- End stop, both ways, for a sliding tube in a drone's guard frame. The tube is pushed aside by hand to let the battery out.
- The tube is Ø10, aluminium, 418 mm long. Closed, 30 mm of each end sits in a bush.
- The two bushes face each other 358 mm apart. Each has a 10.1 mm bore and a flat nose of Ø11.7.
- The tube must be able to slide at least 300 mm into one bush, and must not slip right through either.
- Loads are a firm push by hand; outdoors and wet.
- 100 a year.

A plain ring fixed to the tube right in front of one bush does both jobs. It rests on that bush when the tube is home and meets the other when it is open. At 8 mm long it leaves 358 − 8 = 350 mm of slide, well over the 300 asked.

The outside is Ø14, so it covers the whole Ø11.7 nose and cannot enter the bore. The bore is 10.4 mm, which leaves 0.2 mm a side for epoxy, and 8 mm of length gives about 250 mm² of bond.

It is printed in PA12, which does not corrode and needs no tool for 100 a year. The outer edges have 0.5 mm chamfers for the hand that slides the tube.

The model, in CadQuery:

```python
"""Brace collar."""

import cadquery as cq

LEAD_IN = 0.5
PRINT_BOND = 0.4
ROD_D = 10
BRACE_COLLAR = (14, 8)  # outside diameter, length


d, length = BRACE_COLLAR
result = (
    cq.Workplane("XY")
    .circle(d / 2)
    .extrude(length)
    .edges("%CIRCLE")
    .chamfer(LEAD_IN)
    .faces(">Z")
    .workplane()
    .hole(ROD_D + PRINT_BOND)
)
```
